A 3.5 kg battery pack slides into the back of a walking exoskeleton from behind and must meet its connector squarely. This part guides and carries it on the flat top of the pelvis frame. Take the docked pack's front face and centre plane as datum. The pack is 132 mm wide, 138 mm long and 140 mm high, and the four edges along its length are rounded 6 mm. The connector and a hold-down clamp stand up to 17 mm in front of the face; their M5 screws pass into the frame 11 mm in front, at 18 and 50 mm each side of centre. The frame also has two M3 threads 89 mm behind the face, 14 mm each side, and its top ends 100 mm behind the face. Cables run from 75 mm outward, and the back shell's inner wall is 135 mm behind the face. 50 are needed a year, and a tether catch loads the pack at 2 g.

A 3.5 kg pack at 2 g is only 69 N, so guidance matters more than strength. A folded channel of 2 mm 5052-H32 does it. This alloy bends well at a 2 mm inside radius, and at 50 a year laser and press brake need no special tool.

The inside is 133 mm wide, which leaves the pack 0.5 mm a side. The sides are 40 mm high, enough to steer the pack while its top stays free. Outside, the tray is 137 mm wide and clears the cables.

It is 152 mm long. The floor runs 19 mm ahead of the pack's face, under connector and clamp, so their four M5 screws hold the tray as well. The rear ends 133 mm behind the face, just short of the shell. Its last 33 mm overhang the frame; even with all 69 N at the tip, the floor alone would see only 25 MPa, against a yield of about 190. The two M3 screws are countersunk 1.7 mm into the floor, so that the pack slides over them. Anodising protects the surface.

CAD program (build123d, mm):

```python
"""Battery tray. The docked pack's centre plane is x = 0 and its front face y = 207, with its rear toward +y; the frame's top is z = 0."""

import math
from build123d import *

CLEARANCE = {2.5: 2.9, 3: 3.4, 4: 4.5, 5: 5.5, 6: 6.6, 8: 9, 10: 11}
SHELL_BACK = 345
BATTERY, TRAY = (132, 138, 140), 2
BATTERY_Y = SHELL_BACK - BATTERY[1]
CLAMP_HOLES = [(-16, 11), (16, 11)]
DOCK_X = 34
BATTERY_BOLTS, TRAY_BOLTS = [(side * DOCK_X + x, BATTERY_Y - y) for side in (-1, 1) for x, y in CLAMP_HOLES], [(-14, 296), (14, 296)]
Y = Vector(0, 1, 0)
Z = Vector(0, 0, 1)
CUT = Mode.SUBTRACT


def on_z(z, points):
    return [Vector(x, y, z) for x, y in points]


def rounding(before, corner, after):
    """Start, middle and end of the arc at a corner (u, v, radius), and its turn to the left in radians."""
    a, b, c = (Vector(p[0], p[1]) for p in (before, corner, after))
    radius = corner[2] if len(corner) > 2 else 0
    into, out = (b - a).normalized(), (c - b).normalized()
    turn = math.atan2(into.cross(out).Z, into.dot(out))
    leg = radius * math.tan(abs(turn) / 2)
    middle = b + (out - into).normalized() * (radius / math.cos(turn / 2) - radius) if radius else b
    return b - into * leg, middle, b + out * leg, turn


def outline(corners):
    """A face through corners (u, v) or (u, v, radius)."""
    corners = list(corners)
    if sum(a[0] * b[1] - a[1] * b[0] for a, b in zip(corners, corners[1:] + corners[:1])) < 0:
        corners.reverse()
    arcs = [rounding(corners[k - 1], c, corners[(k + 1) % len(corners)]) for k, c in enumerate(corners)]
    edges = []
    for (start, middle, end, _), following in zip(arcs, arcs[1:] + arcs[:1]):
        if (end - start).length > 1e-6:
            edges.append(Edge.make_three_point_arc(start, middle, end))
        if (following[0] - end).length > 1e-6:
            edges.append(Edge.make_line(end, following[0]))
    return Face(Wire(edges))


def extrude_y(sketch, y0, y1, mode=Mode.ADD):
    """Extrudes a sketch in (x, z)."""
    return extrude(Plane.XZ.offset(-y0) * sketch, y1 - y0, dir=Y, mode=mode)


def sink(points, way, profile):
    """Cuts a hole of the profile (diameter, depth) along way at each point."""
    corners = [(0, profile[0][1]), *((d / 2, z) for d, z in profile), (0, profile[-1][1])]
    tool = Solid.revolve(Plane.XZ * outline(corners), 360, Axis.Z)
    with Locations(*[Plane(p, z_dir=way) for p in points]):
        add(tool, mode=CUT)


def drilled(points, way, diameter, depth):
    sink(points, way, [(diameter, 0), (diameter, depth)])


def countersunk(points, way, size, depth):
    """For an ISO 10642 head."""
    head = 2.24 * size
    sink(points, way, [(head, 0), (CLEARANCE[size], (head - CLEARANCE[size]) / 2), (CLEARANCE[size], depth)])


TRAY_Y, TRAY_SIDE = (BATTERY_BOLTS[0][1] - 8, SHELL_BACK - 5), 40

half = BATTERY[0] / 2 + 0.5
with BuildPart() as p:
    extrude_y(outline([(-half - TRAY, TRAY_SIDE), (-half - TRAY, 0, 2 * TRAY), (half + TRAY, 0, 2 * TRAY), (half + TRAY, TRAY_SIDE),
                       (half, TRAY_SIDE), (half, TRAY, TRAY), (-half, TRAY, TRAY), (-half, TRAY_SIDE)]), *TRAY_Y)
    drilled(on_z(0, BATTERY_BOLTS), Z, CLEARANCE[5], TRAY)
    countersunk(on_z(TRAY, TRAY_BOLTS), -Z, 3, TRAY)

result = p.part
```
